We need the built-in test mass for a 620 g balance: about 200 g. The exact value of each one is stored in its balance, so it must not change over the years.

It lies level, with its axis along x. Two cradle plates, about 2.5 mm thick at x = ±32, hold it in 120° notches cut for a 16 mm round. For a check the cradle sinks 4 mm. After the first 2 mm the weight rests on two 1.5 mm plates at x = ±23.25, with the same notches, and must touch nothing else. In transport, fixed keepers at x = ±30 stop it from jumping out; they end 8.8 mm above its axis.

It must stay centred endwise within 1 mm. The cell's cover stands 11 mm behind the axis. A magnet works nearby, so the weight must not be magnetic. Air is 5 to 40 °C and may be damp. Plan for 3,000 a year.

Stainless 316 keeps its mass in damp air and is practically non-magnetic. The weight is turned from bar and polished, so that little dirt clings to it.

The body is 20 mm across, which leaves 1 mm to the cell's cover. At that diameter 200 g takes a length of 92 mm: about 25,000 mm³ × 8.0 g/cm³ = 200 g.

Two necks of 16 mm, from 18 to 34 mm either side of the middle, fit the notches. They are long enough for cradle, carrier and keepers to share. The keepers then clear the neck by 0.8 mm; a plain 20 mm bar would strike them.

The outer end of each neck widens in a 45° cone. It begins about 0.8 mm outside the cradle plate, so the weight can't wander further than that endwise. The inner shoulders stay more than 3.5 mm from the carrier's plates and never touch. Both halves are alike, so it can go in either way round.

The model, in OpenSCAD:

```openscad
// Calibration weight, drawn upright about its middle: z here is x in the balance.

$fn = 96;

weight_d = 20;
weight_l = 92;
neck_d = 16;
neck = [18, 34];

// Upper half of the outline, as [radius, z]
weight = [
    [weight_d / 2, neck[0]],
    [neck_d / 2, neck[0]],
    [neck_d / 2, neck[1]],
    [weight_d / 2, neck[1] + 2],
    [weight_d / 2, weight_l / 2 - 1],
    [weight_d / 2 - 1, weight_l / 2]
];
points = [
    for (i = [len(weight) - 1 : -1 : 0]) [weight[i][0], -weight[i][1]],
    for (p = weight) p
];

rotate_extrude()
    polygon([[0, -weight_l / 2], each points, [0, weight_l / 2]]);
```
